- Carries the chain wheel of a blind drive at one end and its last gear in the middle.
- All positions from the wheel end:
  - Wheel: D bore 6.04, flat 1.24 from the axis, 0 to 11.5; slips on by hand. The worst pull is 214 N at 4.9, from a thin cord.
  - Bushes: bore 6, at 12.8 to 18.8 and 33.4 to 39.4, in sintered bronze.
  - Gear: D bore 8, flat 3.2 from the axis, at 20 to 27; slid on from the far end and bonded.
- Peak torque 1.9 N m, both directions, up to 50 rpm.
- The shaft must locate itself endways between the bushes.
- Indoor use, 50,000 a year.

The bushes fix the journals at 5.94 mm, so I check the weakest place first: the inner end of the wheel's flat, 6.6 mm from the cord. There 214 × 6.6 / 10.8 mm³ gives 131 MPa in bending, before notch and torsion. C45 carries that, and hardened and ground it also runs well in bronze.

I turn it from bar, 39.2 mm long. A 9.6 mm collar, 1 mm wide, stops the gear on one side and runs against the rear bush on the other. At the far end a 7.6 mm shoulder faces the front bush; each has 0.2 mm of play. The gear's seat is 7.92 mm with a flat 3.16 mm from the axis: the flat drives and the gap holds the bonding compound. Stepping down to 7.6 mm beyond the seat lets the gear slide on freely. Both flats face the same way, so they are milled in one set-up.

The model, in build123d:

```python
"""Output shaft. A 6 shaft with a flat for the wheel, a collar and a D seat for the output gear."""

from build123d import *

WHEEL_BACK = 44
WHEEL_LENGTH = 11.5
OUTPUT_WIDTH = 7
GEARS_FRONT = 10.8
END_PLAY = 0.2
SHAFT, SHAFT_PLAY, SHAFT_FLAT = 6, 0.06, 1.2
SEAT, SEAT_FLAT, SEAT_PLAY, COLLAR, COLLAR_WIDTH = 8, 3.2, 0.08, 9.6, 1  # the flat drives; retaining compound fills the play
BUSH_LENGTH = 6
BUSH_LIP = 1
NOSE_ROOM_FLOOR = WHEEL_BACK - WHEEL_LENGTH - 0.3
REAR_BUSH_BACK = NOSE_ROOM_FLOOR - BUSH_LIP
REAR_BUSH_FRONT = REAR_BUSH_BACK - BUSH_LENGTH
COLLAR_BACK = REAR_BUSH_FRONT - END_PLAY
OUTPUT_BACK = COLLAR_BACK - COLLAR_WIDTH
JOURNAL, SHAFT_CHAMFER, SEAT_LEAD = SHAFT - SHAFT_PLAY, 0.4, (SEAT - 0.4, 0.5)
SHAFT_STEPS = [WHEEL_BACK - y for y in (COLLAR_BACK, OUTPUT_BACK, GEARS_FRONT, GEARS_FRONT - BUSH_LENGTH)]  # from the wheel's end


def span(x0, x1, z0, z1, radius=0, mode=Mode.ADD):
    """A rectangle between its edges, in the open sketch."""
    with Locations(((x0 + x1) / 2, (z0 + z1) / 2)):
        if radius:
            RectangleRounded(abs(x1 - x0), abs(z1 - z0), radius, mode=mode)
        else:
            Rectangle(abs(x1 - x0), abs(z1 - z0), mode=mode)


journal, (collar, seat, shoulder, end) = JOURNAL / 2, SHAFT_STEPS
with BuildPart() as shaft:
    with BuildSketch(Plane.XZ):
        Polygon((0, 0), (journal - SHAFT_CHAMFER, 0), (journal, SHAFT_CHAMFER), (journal, collar), (COLLAR / 2, collar), (COLLAR / 2, seat),
                ((SEAT - SEAT_PLAY) / 2, seat), ((SEAT - SEAT_PLAY) / 2, seat + OUTPUT_WIDTH), (SEAT_LEAD[0] / 2, seat + OUTPUT_WIDTH + SEAT_LEAD[1]),
                (SEAT_LEAD[0] / 2, shoulder), (journal, shoulder), (journal, end - SHAFT_CHAMFER), (journal - SHAFT_CHAMFER, end), (0, end), align=None)
    revolve(axis=Axis.Z)
    with BuildSketch(Plane.YZ):
        span(-SEAT, -SHAFT_FLAT, 0, WHEEL_LENGTH)
        span(-SEAT, SEAT_PLAY / 2 - SEAT_FLAT, seat, shoulder)
    extrude(amount=SEAT, both=True, mode=Mode.SUBTRACT)

result = shaft.part
```
